Under an artificial knee, 4,000 times a year, a removable piece has to join a standard alignment pyramid to a leg tube of 30 mm outside diameter, and carry 150 N·m of bending that reverses in part at each step. From the base of the pyramid's dome (radius 25 mm, 36 mm across), the pyramid starts at 6.35 mm, is 12 mm wide there, widens at 14° a side within a 23 mm circle and ends at 17.35 mm; four M8 set screws press square on its flanks 7.5 mm above its foot, and it must be able to tilt 7° about the dome's centre, toward any one of the four flanks. The tube is gripped by a split ring, 33 mm in the bore and 18 mm high, which must come off again; sweat and rain reach everything.

One turned body does both jobs: a receiver at one end, a split sleeve at the other. It is stainless 420, hardened, because set screws and dome press hard on it and it stays wet.

A spherical seat of 25 mm radius rocks on the dome. The pocket is 26 mm square: at 7° the pyramid's top edge reaches 12.7 mm from the axis, so 0.3 mm remains, and 0.2 mm at the pocket's rounded corners. The rim is 45 mm across, which leaves 9.5 mm of wall for each M8 thread.

The tube stands on a ledge at 22 mm and is held over 37 mm. Its bore is ground to 30.1 mm after hardening. The last 18 mm are turned down to 32.96 mm for the ring, against a shoulder. A 2 mm slit lets this 1.4 mm wall close on the tube; it ends in a 4 mm hole, so that it has no sharp root.

The model, in CadQuery:

```python
"""Tube adapter."""

import math
import cadquery as cq

EDGE = 0.4
DOME_R, DOME_D, DOME_RIM, DOME_LAND_R = 25, 36, 1.5, 11.5
DOME_CENTRE = DOME_RIM - math.sqrt(DOME_R**2 - (DOME_D / 2) ** 2)


def dome_z(radius):
    return DOME_CENTRE + math.sqrt(DOME_R**2 - radius**2)


PYRAMID_NECK = 12
PYRAMID_FLANK = 14
DOME_LAND = dome_z(DOME_LAND_R)
SET_SCREW_D = 8
SET_SCREW_RISE = 7.5
RECEIVER_R, RECEIVER_RIM, RECEIVER_BAND, SEAT_R, RECEIVER_BORE_R = 22.5, 3.5, 15, 17, 12  # the set screws, at 15 N m, stretch the rim under them with 400 MPa
POCKET_W, POCKET_R, POCKET_TOP = 26, 6.5, 19.5
PYLON_D = 30
TUBE_SEAT = 22
SLEEVE_R, SLEEVE_BORE_R = 17, PYLON_D / 2 + 0.05
ADAPTER_L = 59
RING_BORE = 33
RING_H = 18
RING_SEAT_R = RING_BORE / 2 - 0.02
SLIT_W, SLIT_FROM, SLIT_END_D = 2, 37, 4

ADAPTER_OUT = [
    (SEAT_R + 1, dome_z(SEAT_R)),
    (RECEIVER_R, RECEIVER_RIM),
    (RECEIVER_R, RECEIVER_BAND),
    (SLEEVE_R, 25),
    (SLEEVE_R, ADAPTER_L - RING_H),
    (RING_SEAT_R, ADAPTER_L - RING_H),
    (RING_SEAT_R, ADAPTER_L - EDGE),
    (RING_SEAT_R - EDGE, ADAPTER_L),
]
ADAPTER_IN = [
    (RECEIVER_BORE_R, TUBE_SEAT),
    (SLEEVE_BORE_R, TUBE_SEAT),
    (SLEEVE_BORE_R, ADAPTER_L - EDGE),
    (SLEEVE_BORE_R + EDGE, ADAPTER_L),
]


def receiver(outside, inside):
    """A turned body with the pyramid's pocket and four set-screw threads."""
    arc_r = (SEAT_R + RECEIVER_BORE_R) / 2
    piece = (
        cq.Workplane("XZ")
        .moveTo(SEAT_R, dome_z(SEAT_R))
        .threePointArc((arc_r, dome_z(arc_r)), (RECEIVER_BORE_R, dome_z(RECEIVER_BORE_R)))
        .polyline([*inside, *reversed(outside)], includeCurrent=True)
        .close()
        .revolve(360, (0, 0, 0), (0, 1, 0))
    )
    piece = piece.cut(receiver_pocket())

    flank = math.radians(PYRAMID_FLANK)
    tip = (PYRAMID_NECK / 2 + SET_SCREW_RISE * math.tan(flank), 0, DOME_LAND + SET_SCREW_RISE)
    set_screw = (
        cq.Workplane(cq.Plane(origin=tip, xDir=(0, 1, 0), normal=(math.cos(flank), 0, -math.sin(flank))))
        .circle(SET_SCREW_D / 2)
        .extrude(RECEIVER_R)
    )
    for turn in (0, 90, 180, 270):
        piece = piece.cut(set_screw.rotate((0, 0, 0), (0, 0, 1), turn))
    return piece


def receiver_pocket():
    return cq.Workplane("XY").rect(POCKET_W, POCKET_W).extrude(POCKET_TOP).edges("|Z").fillet(POCKET_R)


slit = cq.Workplane("XY", origin=(0, 0, SLIT_FROM)).box(SLIT_W, RECEIVER_R, ADAPTER_L, centered=(True, False, False))
slit_end = cq.Workplane("XZ", origin=(0, 0, SLIT_FROM)).circle(SLIT_END_D / 2).extrude(-RECEIVER_R)

result = receiver(ADAPTER_OUT, ADAPTER_IN).cut(slit).cut(slit_end)
```
